Two push buttons hold the water tank under a cleaning robot; design the button with its catch. Along its line of travel, r is the distance from the robot's axis; z is height above the floor.

- Tank: floor z 6.5, cover z 15.7 to 17.7 with a slot 4 mm wide, r 159.9 to 167.1. Outer wall r 169.5 to 171.5, with an opening 21.5 x 9 at z 11.3, round at its lower corners.
- Guide in the tank: a channel 6.3 wide between walls 9.6 wide overall, ending at r 164.7.
- Chassis plate: z 18 to 20.5; catch it at r 165. Moving 3 mm inward frees it.
- Spring: 5 mm outside, 0.4 wire, seated at r 156.9, 6.4 long when out, pushing 1.8 N.

If the mop snags, each catch takes 14 N, 75 degrees from its travel. It gets wet. 600,000 a year.

The button slides in a wet plastic tank without grease, so I use acetal, injection-moulded in one piece with its catch.

A 6 mm tongue runs in the channel and carries a 2.6 mm peg for the spring. The spring sits low and the catch works high, so the part wants to tip. Two runners, 8.9 mm long, slide between tank floor and cover with 0.15 mm of play at each, and hold it level. Ears 24.8 mm wide stop it behind the outer wall. The button's back, at r 167.7, meets the guide after exactly 3 mm. Its 21 by 8.6 mm face stands 0.25 mm proud, for a fingertip.

The catch is a 3.3 mm post up to z 21.3, through the full plate. A 14 N pull bends it with 14 × 6.5 = 91 N mm, or 26 MPa.

The slanted pull also pushes the catch inward with 14 × cos 75° = 3.6 N. The spring holds 1.8 N, and friction must supply the rest. That has to be tested wet.

The model, in OpenSCAD:

```openscad
// Tank latch.

$fn = 96;

DRAFT = 0.6;
FLOOR_TOP = 20.5;
TANK_R = 171.5;
TANK_Z = 4.5;
TANK_RIM = 15.7;
TANK_WALL = 2;
LATCH_Z = 11.3;
LATCH_SIZE = [21, 8.6];
LATCH_TOOTH_R = 165;
LATCH_BACK_R = 167.7;
LATCH_SPRING_R = 163.3;
LATCH_RUNNER_R = 159.3;
eps = 0.01;


// An upright block between two corners.
module block(x0, x1, y0, y1, z0, z1) {
    translate([x0, y0, z0]) cube([x1 - x0, y1 - y0, z1 - z0]);
}


module oval(long, wide) {
    hull()
        for (side = [-1, 1])
            translate([side * (long - wide) / 2, 0]) circle(d = wide);
}


// A centred rectangle drawn from z = 0 to z = rise, up or down. Its sides close in by DRAFT on the way.
module drafted(long, wide, rise) {
    loss = 2 * abs(rise) * tan(DRAFT);
    mirror([0, 0, rise < 0 ? 1 : 0])
        linear_extrude(height = abs(rise), scale = [1 - loss / long, 1 - loss / wide])
            square([long, wide], center = true);
}


// A peg that stands on z = 0, with a chamfer at its end.
module peg(d, long, lead) {
    rotate_extrude()
        polygon([[0, -eps], [d / 2, -eps], [d / 2, long - lead], [d / 2 - lead, long], [0, long]]);
}


// x points out through the button.
module tank_latch() {
    back = LATCH_BACK_R;

    intersection() {
        translate([back, 0, LATCH_Z])
            rotate([90, 0, 90])
                linear_extrude(height = TANK_R + 1 - back)
                    oval(LATCH_SIZE[0], LATCH_SIZE[1]);
        cylinder(r = TANK_R + 0.25, h = 20, $fn = 720);
    }

    // ears that stop it
    block(back, sqrt(pow(TANK_R - TANK_WALL - 0.1, 2) - pow(12.4, 2)), -12.4, 12.4, LATCH_Z - 1.5, LATCH_Z + 1.5);

    block(LATCH_SPRING_R, back + eps, -3, 3, LATCH_Z - 1.4, LATCH_Z + 1.4);

    // runners that slide between floor and cover, so that it cannot cock
    for (v = [5.8, -5.8])
        translate([(back + 0.5 + LATCH_RUNNER_R) / 2, v, LATCH_Z])
            hull()
                for (level = [TANK_Z + TANK_WALL + 0.15, TANK_RIM - 0.15])
                    drafted(back + 0.5 - LATCH_RUNNER_R, 1.5, level - LATCH_Z);

    // tooth, 3.3 across where it leaves the latch, rooted at mid-height
    tooth_top = FLOOR_TOP + 0.8;
    translate([LATCH_TOOTH_R, 0, LATCH_Z])
        cylinder(
            r1 = 3.3 / 2 + 1.4 * tan(DRAFT),
            r2 = 3.3 / 2 - (tooth_top - LATCH_Z - 1.4) * tan(DRAFT),
            h = tooth_top - LATCH_Z
        );

    // peg that holds the spring
    translate([LATCH_SPRING_R, 0, LATCH_Z])
        rotate([0, -90, 0])
            peg(2.6, 3, lead = 0.4);
}


tank_latch();
```
